A crossed-roller bearing in a robot's elbow housing carries the turning forearm. This ring holds the bearing's outer ring in place and carries the joint's grease seal. Distances run forward from the housing's front face.
- The bearing's outer ring is 130 across, stands 2 proud of the face, and reaches in to a diameter of 110.
- The bearing finds its radial place from the shaft, with 0.2 of play in the housing.
- Threads in the housing: eight M4, 10 deep, on a 139 circle.
- Seal: 100 × 120 × 7, running on a ring that turns with the forearm.
- The forearm turns from 14 onward; the housing is about 150 across here.
- The forearm tilts the bearing with about 70 N·m when standing.
- Outside the joint there is spatter and dust.
- Quantity: 3,000 a year.

The ring must press on the bearing, not on the housing. So it starts 0.2 off the face, and a ledge at 2, reaching in to a diameter of 116, bears on the outer ring only. A 130.04 bore fits over the part of the bearing that stands proud and centres the ring, and the seal with it.

Left open, the 0.2 slit between ring and housing would let dust in to the bearing's loose seat, and grease out there, round the seal. So the ring is fitted with liquid gasket, spread 0.3 thick over its whole back: this fills the slit, round the screw holes too. The screws are tightened while it is soft, so that the ring still comes down on the bearing, and what squeezes out is wiped off the outside.

The seal's 120 seat opens to the front and is 7.5 deep. The ring ends at 12, which leaves 2 to the forearm, and its 149.5 outside runs flush with the housing.

The load is small: 4 × 70,000 / (8 × 139) = 252 N on the worst M4. Aluminium 6061-T6 is enough, turned from tube to waste little metal. Counterbores 4.5 deep sink the screw heads below the front, and 7.3 stays under them. The ring is tumbled to take off its edges, and painted on its 149.5 outside only. The bore, the ledge, the seal's seat and the screws' seats stay bare: a coat of 0.05 would take 0.1 off the bore, which has 0.04 of play.

The part in build123d (millimetres):

```python
"""Clamp ring. Z runs forward along the joint's axis; the housing's front face lies at z = 233."""

import math
from typing import NamedTuple
from build123d import *

def top(z, x=0, y=0):
    return Plane((x, y, z), (1, 0, 0), (0, 0, 1))


def polar(r, angle):
    return r * math.cos(math.radians(angle)), r * math.sin(math.radians(angle))


def bolt_circle(pcd, count, start=None):
    return [polar(pcd / 2, (180 / count if start is None else start) + k * 360 / count) for k in range(count)]


CENTRE = [(0, 0)]
PITCH = {3: 0.5, 4: 0.7, 5: 0.8, 6: 1, 8: 1.25, 10: 1.5, 12: 1.75, 16: 1.5, 20: 1.5}  # ISO metric coarse; M16 and M20 fine, for glands and fittings
TAP_DRILL = {3: 2.5, 4: 3.3, 5: 4.2, 6: 5, 8: 6.8, 10: 8.5, 12: 10.2, 16: 14.5, 20: 18.5}
CLEAR = {3: 3.4, 4: 4.5, 5: 5.5, 6: 6.6, 8: 9, 10: 11, 16: 18}
POINT, JIG_POINT = 140, 118  # carbide and steel drills
LEAD = 0.5  # lead-in chamfers
PLAY = 0.04  # off a pilot that slips into its seat


class Flat(NamedTuple):
    """A faced area: u and v are its limits on the floor's plane."""
    floor: Plane
    u: tuple
    v: tuple
    high: float
    name: str


class Pocket(NamedTuple):
    """A recess whose corners have the radius r: u and v are its limits on the floor's plane."""
    floor: Plane
    u: tuple
    v: tuple
    r: float
    high: float
    name: str


class Seat(NamedTuple):
    """A round recess or bore, from its floor up; one that fits has a lead-in."""
    floor: Plane
    d: float
    high: float
    name: str
    fit: bool = False
    spots: list = CENTRE
    boss: float = 0  # a spigot of this diameter is left standing


class Holes(NamedTuple):
    """kind: drill, tap, ream, or pin (reamed to its bottom in a jig); depth: of the full size; above: metal that may stand over the face."""
    face: Plane
    spots: list
    d: float
    depth: float
    name: str
    kind: str = "drill"
    through: bool = False
    above: float = 0

    @property
    def drill(self):
        return {"drill": self.d, "tap": TAP_DRILL.get(self.d), "ream": self.d - 0.2, "pin": self.d - 0.2}[self.kind]

    @property
    def drilled(self):
        return self.depth + (0 if self.through else {"drill": 0, "tap": 3 * PITCH.get(self.d, 0), "ream": 1.5, "pin": 0}[self.kind])


def half_section(profile, plane):
    with BuildSketch(Plane(plane.origin, plane.x_dir, -plane.y_dir)) as sketch:
        with BuildLine():
            Polyline([(d / 2, z) for d, z, *_ in profile], close=True)
        make_face()
        for d, z, r in (corner for corner in profile if len(corner) == 3):
            fillet(sketch.vertices().sort_by_distance((d / 2, z, 0))[0], r)
    return sketch.sketch


def turned(profile, plane=Plane.XY, mode=Mode.ADD):
    """Revolves the corners (diameter, height, and an edge radius if any) about the plane's normal."""
    return revolve(half_section(profile, plane), Axis(plane.origin, plane.z_dir), mode=mode)


def cutter(cut):
    """The room that one feature takes out, about its own origin."""
    if isinstance(cut, Seat):
        mouth = [(cut.d, cut.high - LEAD), (cut.d + 2 * LEAD, cut.high)] if cut.fit and not cut.boss else [(cut.d, cut.high)]
        return turned([(cut.boss, 0), (cut.d, 0), *mouth, (cut.boss, cut.high)], mode=Mode.PRIVATE)
    tip = cut.drill / 2 / math.tan(math.radians((JIG_POINT if cut.kind == "pin" else POINT) / 2))
    end = [(0, -cut.depth)] if cut.through else [(0, -cut.drilled - tip)] if cut.kind == "drill" else [(cut.drill, -cut.depth), *[(cut.drill, -cut.drilled)] * (cut.kind != "pin"), (0, -cut.drilled - tip)]
    return turned([(0, cut.above), (cut.d, cut.above), (cut.d, -cut.depth), *end], mode=Mode.PRIVATE)


def machine(cuts):
    """Takes faces, seats and holes out of the part that is being built."""
    for cut in cuts:
        if isinstance(cut, Flat):
            with Locations(cut.floor * Pos(cut.u[0], cut.v[0])):
                Box(cut.u[1] - cut.u[0], cut.v[1] - cut.v[0], cut.high, align=Align.MIN, mode=Mode.SUBTRACT)
        elif isinstance(cut, Pocket):
            extrude(oblong(*cut.u, *cut.v, cut.r, cut.floor), cut.high, mode=Mode.SUBTRACT)
        else:
            tool = cutter(cut)
            with Locations(*[cut[0] * Pos(u, v) for u, v in cut.spots]):
                add(tool, mode=Mode.SUBTRACT)


def oblong(u0, u1, v0, v1, r, plane=Plane.XY):
    with BuildSketch(plane) as sketch:
        with Locations(((u0 + u1) / 2, (v0 + v1) / 2)):
            if u1 - u0 == 2 * r:
                SlotOverall(v1 - v0, 2 * r, rotation=90)
            else:
                RectangleRounded(u1 - u0, v1 - v0, r)
    return sketch.sketch


HOUSING_FRONT = 233
SEAM_D = 149.5
SEAM_X = 245
R_BEARING_X, R_BEARING = 219, (90, 130, 16)  # crossed-roller bearing 9016
RING_PCD, RING_SCREWS = 139, 8
ROLL_FACE = R_BEARING_X + R_BEARING[2]
SEAL_TRACK = 100
R_SEAL, RING_SINK = (SEAL_TRACK, 120, 7), 4.5
RING_FROM = HOUSING_FRONT + 0.2  # it stands off the housing, so that it bears on the bearing; liquid gasket fills this slit
CLAMP_RING = [(R_BEARING[1] + 1, RING_FROM), (SEAM_D, RING_FROM), (SEAM_D, SEAM_X - LEAD), (SEAM_D - 1, SEAM_X), (R_SEAL[1] + 1, SEAM_X), (R_SEAL[1], SEAM_X - LEAD), (R_SEAL[1], ROLL_FACE + 2.5),
              (116, ROLL_FACE + 2.5), (116, ROLL_FACE), (R_BEARING[1] + PLAY, ROLL_FACE), (R_BEARING[1] + PLAY, RING_FROM + LEAD)]
CLAMP_RING_CUTS = [Seat(top(SEAM_X - RING_SINK), 8, RING_SINK, "counterbores", spots=bolt_circle(RING_PCD, RING_SCREWS)),
                   Holes(top(SEAM_X - RING_SINK), bolt_circle(RING_PCD, RING_SCREWS), CLEAR[4], SEAM_X - RING_SINK - RING_FROM, "screws", through=True)]
profile = CLAMP_RING
cuts = CLAMP_RING_CUTS

with BuildPart() as piece:
    turned(profile)
    machine(cuts)

result = piece.part
```
